A satellite's solar paddle is a bare aluminium sheet, 93 x 81 x 1.5 mm, with a cell on its front. Bare metal radiates little heat, so its back needs a covering that does.
- Shed about 2 W to space with the paddle below 70 °C.
- Stick to the flat back and stay clear of what is mounted there. From the middle of the root edge, seen from the cell's side with x to the right, toward the tip, and y up, in mm:
  - hinge nut plates, up to x 21;
  - a hook, x 44.5 to 59, y −36 to −10, with a finger that reaches on to y −5, 1.2 mm off the sheet;
  - a heater holder, x 71 to 92.5, y −12.7 to 5.5;
  - a tie-line hole at (87, −18);
  - rubber pads that touch the tip corners at (88, ±35).
- Four a year.

A plastic film radiates far better than bare aluminium and adds almost no mass. This one is 0.1 mm PET, cut flat by laser and stuck on.

It covers x 22 to 82 and almost the full width, 80 mm. With its cut-outs, about 4,000 mm² remain. At 70 °C and an assumed emissivity of 0.8, that radiates 0.004 x 0.8 x 5.67e-8 x 343⁴ = 2.5 W, a little more than asked. The emissivity still has to be measured on the bonded film.

The film starts 1 mm past the nut plates and stops before the tie-line hole and the rubber pads. Its tip corners are cropped 13 mm. The openings for hook and heater holder leave 0.5 mm all round, enough for placing it by hand. The film goes on before the hook, whose finger overhangs it.

The model, in build123d:

```python
"""Paddle film, drawn as seen from the paddle's cell side, with its adhesive face up.

x counts from the satellite's middle: 52 more than from the paddle's root edge.
"""

from build123d import *

CUBE = 100
HALF = CUBE / 2
BODY_CLAMP_X, PADDLE_CLAMP_X = 34.5, 65.5
HINGE_X = (BODY_CLAMP_X + PADDLE_CLAMP_X) / 2
TIP_SCREW_AT = (141, 2.5)
BACK_FILM, BACK_FILM_CROP = ((74, 134), (-40, 40)), 13
HEATER_AT = (-2, -11.5)
HEATER_LEGS = 5
HEATER_REACH = 12
HEATER_FOOT = 4
HOLDER_ARM = 6
HOLDER_RIM = 1.2
HOOK_AT = (HINGE_X + HALF, -10)  # where the tie line turns round the hook
HOOK = (11, 26, 2.5)
HOOK_HEAD = (-3.5, 8, 13.5)
FILM = 0.1


def rectangle_between(xs, ys, mode=Mode.ADD):
    with Locations((sum(xs) / 2, sum(ys) / 2)):
        Rectangle(abs(xs[1] - xs[0]), abs(ys[1] - ys[0]), mode=mode)


HOLDER_FOOT_X = (HEATER_AT[0] - HEATER_REACH - HEATER_FOOT, HEATER_AT[0] - HEATER_REACH)
HOLDER_FOOT_Y = HEATER_AT[1] - HEATER_LEGS / 2 - HOLDER_RIM

(hook_x, hook_y), (tip_x, tip_y), play = HOOK_AT, TIP_SCREW_AT, 0.5
with BuildPart() as film:
    with BuildSketch() as outline:
        rectangle_between(*BACK_FILM)
        chamfer(outline.vertices().group_by(Axis.X)[-1], BACK_FILM_CROP)
        rectangle_between((hook_x + HOOK_HEAD[0] - play, hook_x + HOOK[0] + play), (hook_y - HOOK[1] - play, hook_y + play), Mode.SUBTRACT)
        rectangle_between((tip_x + HOLDER_FOOT_X[0] - play, tip_x), (tip_y + HOLDER_FOOT_Y - play, tip_y + HOLDER_ARM / 2 + play), Mode.SUBTRACT)
    extrude(amount=FILM)

result = film.part
```
